The owner of a toy car turns this part from below, by hand or with a screwdriver, to make the car run straight. It shifts the fixed point of the steering's centring spring by about 0.9 mm to either side and has to stay where it is set.

Heights are from the front axle's centre, on the part's turning axis. The gearbox floor lies between z = −9.4 and −8.2 and has a 6.7 mm hole. Posts above end at z = −6.6, and an upright wall stands about 4.5 mm ahead of the axis. An O-ring of 6.5 × 1 mm is available for friction. The spring's two legs hang 1.1 mm behind the axis, 2.7 mm apart, with tips at z = −6.1, and press sideways with up to 2.8 N. A moving lug sweeps down to z = −4.0 above. Below the floor, a skid plate's front face stands 3.5 mm behind the axis. Nothing may reach below z = −14.0, the skid plate's underside. Yearly need: 100,000.

An eccentric post turns a hand movement into the small sideways shift. The post is 2.7 mm thick, so it fills the gap between the legs, and it stands 1.3 mm behind the turning axis. At 45° it has moved 1.3 × sin 45° = 0.92 mm. It ends at z = −4.15, just under the sweeping lug, and so overlaps the legs by about 2 mm.

The flange is 0.8 mm thick and fits under the posts. It leaves 0.8 mm above the floor for the 1 mm O-ring, whose squeeze holds the setting. The legs can turn the knob with at most 2.8 × 1.3 = 3.6 N mm; whether the ring holds that is to be tested.

Two ears on the flange have flats that meet the front wall at 45° each way and stop it there.

The 6.5 mm stem reaches 4.5 mm below the floor for the fingers, and has a 1.4 mm slot for a screwdriver. The knob is moulded in acetal and parted at the flange, so no slide is needed.

The model, in FreeCAD:

```python
"""Trim knob."""

import math

import FreeCAD as App
import Part
from FreeCAD import Vector

DRAFT = 1.0
RIB_DRAFT = 0.6  # on the stem
LEAD_IN = 0.3  # bevel at the top of the eccentric post
TRIM_D = 6.5
TRIM_BOTTOM = -13.9
TRIM_FLANGE, TRIM_CAM, TRIM_THROW, TRIM_SWING = (8.8, -7.4, -6.6), (2.7, -4.15), 1.3, 45
TRIM_EAR = (4.45, 2.4)  # flats that meet the nose's wall at the ends of the swing: distance, length


def bevel(shape, z, size):
    """Chamfer the edges that lie at height z."""
    return shape.makeChamfer(size, [e for e in shape.Edges if abs(e.CenterOfMass.z - z) < 0.001])


(flange_d, low, high), (cam_d, cam_top) = TRIM_FLANGE, TRIM_CAM
flange = Part.makeCylinder(flange_d / 2, high - low, Vector(0, 0, low))

stem_length = low - TRIM_BOTTOM
stem_end = TRIM_D / 2 - stem_length * math.tan(math.radians(RIB_DRAFT))
stem = Part.makeCone(stem_end, TRIM_D / 2, stem_length, Vector(0, 0, TRIM_BOTTOM))
stem = bevel(stem, TRIM_BOTTOM, 0.4)

cam = Part.makeCylinder(cam_d / 2, cam_top - high, Vector(0, TRIM_THROW, high))
cam = bevel(cam, cam_top, LEAD_IN)

points = [(0, 0), (0, -TRIM_EAR[0]), (TRIM_EAR[1], -TRIM_EAR[0]), (TRIM_EAR[1] + 1.2, -2.0)]
ears = []
for side in (1, -1):
    wire = Part.makePolygon([Vector(side * x, y, low) for x, y in points + points[:1]])
    ear = Part.Face(wire).extrude(Vector(0, 0, high - low))
    ears.append(ear.rotated(Vector(0, 0, 0), Vector(0, 0, 1), side * TRIM_SWING))

knob = flange.multiFuse([stem, cam] + ears).removeSplitter()

# slot for a screwdriver, a wedge that narrows along y, turned upright
slot_top = low - 0.2
taper = (slot_top - TRIM_BOTTOM) * math.tan(math.radians(DRAFT))
slot = Part.makeWedge(
    -0.7, TRIM_BOTTOM, -2.2, taper - 2.2, taper - 0.7,
    0.7, slot_top, 2.2, 2.2 - taper, 0.7 - taper,
)
knob = knob.cut(slot.rotated(Vector(0, 0, 0), Vector(1, 0, 0), 90))

result = knob
Part.show(result)
```
